- Drives the lifting wheel of a screw feeder at 8.75 rpm from a motor pinion at 35 rpm.
- Datum: rear face of the shaft bearing's inner ring; distances run rearward along the shaft.
- Pinion: steel, 24 teeth, module 1.5, 20 degrees, 90 mm from the shaft; its teeth run from 1 to 12.
- Shaft: 12 mm, with a round-ended 4 x 4 x 25 key from 1 to 26 that stands 1.5 proud. A circlip holds the gear at 27; its other end bears on the inner ring, which is 17.1 mm across. The outer ring stands still and ends flush with it.
- A swinging lever's hub comes within 75 mm of the shaft's axis. A moving link crosses behind the teeth, from 12.75 on.
- Torque: 2.5 N m running, 7 N m for about 0.1 s in a jam.
- No lubrication; dry room. 400 a year.

A 4:1 ratio against 24 teeth means 96 teeth. The pitch diameter is 144 mm and the tips reach 73.5 mm, 1.5 mm inside the lever's hub. Acetal runs dry against steel.

In a jam the tooth force is 7 N m / 0.072 m = 97 N. Over a 9 mm face that is about 16 MPa at the root. The teeth stand from 2 to 11 mm behind the bearing, within the pinion's width and 1.75 mm clear of the link. Each tooth is 0.15 mm thinner than nominal for backlash.

The key is harder on the plastic than the teeth are. The hub therefore runs the whole way to the circlip, 28 mm across, so that the key's full length bears: 7 N m at 6.75 mm on 21 x 1.5 mm gives 33 MPa in a jam and 12 MPa running. A 17 mm boss at the front touches only the inner ring.

The blank is turned from rod, hobbed and broached. Six milled 28 mm windows take out about 47 g and leave 14 mm of web between them.

The model, in build123d:

```python
"""Gear. The front face of its teeth is z = 0, and z points forward, against the brief's distances: the inner ring's rear face is z = 2."""

from math import acos, cos, pi, radians, sin, tan
from build123d import *

DOWN = (0, 0, -1)
SIDES = (-1, 1)
ON = (Align.CENTER, Align.CENTER, Align.MIN)
UNDER = (Align.CENTER, Align.CENTER, Align.MAX)
SHAFT_D = 12
HOUSING_Y = 390
HOUSING_L = 24
MODULE = 1.5
GEAR_TEETH = 96
BACKLASH = 0.15
GEAR_Y, GEAR_W, GEAR_HUB, GEAR_END, GEAR_WINDOW, GEAR_WINDOW_CIRCLE = 416, 9, 28, 441, 28, 84
KEY = 4
KEYWAY_DEPTH = 1.8


def gear_outline(teeth, z, phase=0):
    """Involute teeth of 20 degrees; one points along phase."""
    pitch = MODULE * teeth / 2
    base, tip, root = pitch * cos(radians(20)), pitch + MODULE, pitch - 1.25 * MODULE
    low = max(base, root)

    def point(r, tooth, side):
        roll, nominal = acos(base / max(r, base)), radians(20)
        half = (pi * MODULE / 2 - BACKLASH) / (2 * pitch) + tan(nominal) - nominal - tan(roll) + roll
        angle = radians(phase) + 2 * pi * tooth / teeth + side * half
        return r * cos(angle), r * sin(angle), z

    edges = []
    for k in range(teeth):
        for side in SIDES:
            edges.append(Edge.make_three_point_arc(*(point(r, k, side) for r in (low, pitch, tip))))
            if low > root:
                edges.append(Edge.make_line(point(root, k, side), point(low, k, side)))
        edges += [Edge.make_three_point_arc(*(point(tip, k, side) for side in (-1, 0, 1))), Edge.make_line(point(root, k, 1), point(root, k + 1, -1))]
    return Face(Wire(edges))


with BuildPart() as gear:
    extrude(gear_outline(GEAR_TEETH, 0), GEAR_W, dir=DOWN)
    Cylinder(GEAR_HUB / 2, GEAR_END - GEAR_Y, align=UNDER)
    Cylinder(8.5, GEAR_Y - HOUSING_Y - HOUSING_L, align=ON)  # bears on the inner ring
    with BuildSketch():
        Circle(SHAFT_D / 2)
        Rectangle(KEY, SHAFT_D / 2 + KEYWAY_DEPTH, align=(Align.CENTER, Align.MIN))  # keyway to DIN 6885
        with PolarLocations(GEAR_WINDOW_CIRCLE / 2, 6, 30):
            Circle(GEAR_WINDOW / 2)
    extrude(amount=GEAR_END - GEAR_Y, both=True, mode=Mode.SUBTRACT)

result = gear.part
```
